A technician beside the valve must see at a glance, without power, whether it is open. This part rides on the valve's moving rod, which ends in a nut with 4.7 mm of M6 stud above it; from the nut's top face in the shut position, the rim of the surrounding boss is at 10.2 mm and the roof inside a clear cap at 15 mm, the cap is 12.4 mm wide inside, the well below it about 17 mm, and the rod rises 6 mm. It carries no load, sees mild acid fumes, and is wanted 5,000 times a year.

Red PP is cheap, stands the fumes and moulds with its thread, so no later work is needed. The pin is 8.2 mm high. Shut, its top is 2 mm below the boss's rim and hidden from the side. Open, it reaches 14.2 mm, so 4 mm shows and 0.8 mm remains under the cap's roof.

At about 9 mm diameter it is easy to see and still clears the cap by 1.7 mm a side. The M6 hole is 6.7 mm deep, more than the 4.7 mm of stud, so the pin seats on the nut. That leaves a 1.5 mm roof, and the top edge is rounded. A hexagon foot, 10 mm across flats and 2.5 mm high, takes a socket spanner and also holds the part in the mould while the threaded core unscrews.

The part in FreeCAD (millimetres):

```python
"""Indicator. Red pin with a hexagon foot; it screws onto the stud and rises into the cap"""

import math

import FreeCAD as App
import Part
from FreeCAD import Vector

STUD_D = 6
PIN_R, PIN_H, PIN_WALL, PIN_HEX_H = 4.5, 8.2, 1.5, 2.5


def hexagon(flat_r, z):
    """A closed hexagon wire with a corner on +x."""
    r = flat_r / math.cos(math.radians(30))
    angles = [math.radians(60 * i) for i in range(6)]
    points = [Vector(r * math.cos(a), r * math.sin(a), z) for a in angles]
    return Part.makePolygon(points + points[:1])


pin = Part.makeCone(PIN_R + 0.1, PIN_R, PIN_H)
top_edges = [e for e in pin.Edges if e.CenterOfMass.z > PIN_H - 0.01]
pin = pin.makeFillet(1.5, top_edges)

hex_r = PIN_R + 0.5
hex_top_r = hex_r - PIN_HEX_H * math.tan(math.radians(1))
foot = Part.makeLoft([hexagon(hex_r, 0), hexagon(hex_top_r, PIN_HEX_H)], True, True)

indicator = pin.fuse(foot).removeSplitter()
indicator = indicator.cut(Part.makeCylinder(STUD_D / 2, PIN_H - PIN_WALL))

result = indicator
Part.show(result)
```
